At a conveyor's discharge the belt's edges turn round the drive roller inside a recess in each end block. Fingers must not get in there. This insert fills the space ahead of the belt, one on each side: 600 a year.

Datum: roller axis; distances ahead of it.
- Recess: 15 mm deep, 45 mm above and below the axis, open toward the front, where the block ends 65 mm ahead.
- Belt: outer face at 42 mm radius, moving. Opening to it: 4 mm at most. It may touch the insert now and then without being cut.
- Fixing: M5 threads in the recess's floor, 54 ahead, 30 above and below. Nothing may stand out on the belt's side.
- To change the belt, its open ends are run straight out of the recess at top and bottom, so the insert has to come out from the front with the machine otherwise whole.

The belt's outer face may touch the insert and must not be cut, so the insert is acetal, milled from 15 mm plate to fill the recess flush.

Its back is an arc of 44.5 mm radius about the roller, 2.5 mm from the belt. The outside is a plain rectangle, 0.2 mm smaller than the recess at top and bottom. Between arc and rectangle two horns reach back over and under the belt. I stop them 9 mm ahead of the axis, where they are still 1.2 mm thick, with the outer corner rounded off; further back they would taper to a feather edge. Just behind their tips the recess's edge is 3.9 mm from the belt, within the 4 mm allowed. Horns that ended 12 mm ahead would be about 2 mm thick at their tips, but would leave 4.6 mm open, 0.6 mm more than allowed.

Two M5 screws hold it. Their heads sit in 10 mm counterbores 7 mm deep, which leaves 8 mm of plastic under each head and keeps it 2 mm below the surface. With the screws out, the insert slides forward and leaves the belt's straight way free. It is symmetrical about the axis, so the same piece, turned over, fits both sides.

The model, in OpenSCAD:

```openscad
// Head filler. Shuts a head block's recess round the belt's edge, so that it has no nip. With both off, the belt's ends run straight out of the recesses.
// Origin: the roller's axis, on the recess's floor. Ahead is -x, up is y, and z points to the belt's side

$fn = 96;
eps = 0.01;

HEAD_RUN = 795;  // from the hinge behind it to the drive roller's axis
RAIL_W = 25;
WEB = 10;  // what stands beside the belt's edge
GROOVE_HI = 45;
ROLLER_D = 80;
ROLLER_R = ROLLER_D / 2;
BELT_T = 2;
HEAD_END = -860;  // the block's front end, from the same hinge
HEAD_FILLER_GAP = 2.5;  // to the belt
HEAD_FILLER_TIP = -9;  // from the drive roller's axis; 3.9 stays open to the belt behind it
HEAD_FILLER_GRIP = 8;  // under the screws' heads
HEAD_FILLER_SCREWS = [[-54, -30], [-54, 30]];

// A rectangle by its edges, with rounded corners.
module span(x0, x1, y0, y1, radius) {
    offset(r = radius)
        offset(delta = -radius)
            translate([x0, y0])
                square([x1 - x0, y1 - y0]);
}

module discs(spots, d) {
    for (p = spots)
        translate(p)
            circle(d = d);
}

module round_z(spots, d, z0, z1) {
    translate([0, 0, z0])
        linear_extrude(z1 - z0)
            discs(spots, d);
}

HEAD_FILLER_T = RAIL_W - WEB;

difference() {
    linear_extrude(HEAD_FILLER_T)
        difference() {
            span(HEAD_END + HEAD_RUN, HEAD_FILLER_TIP, 0.2 - GROOVE_HI, GROOVE_HI - 0.2, 1);
            circle(ROLLER_R + BELT_T + HEAD_FILLER_GAP, $fn = 360);
            discs(HEAD_FILLER_SCREWS, 5.5);
        }
    round_z(HEAD_FILLER_SCREWS, 10, HEAD_FILLER_GRIP, HEAD_FILLER_T + eps);
}
```
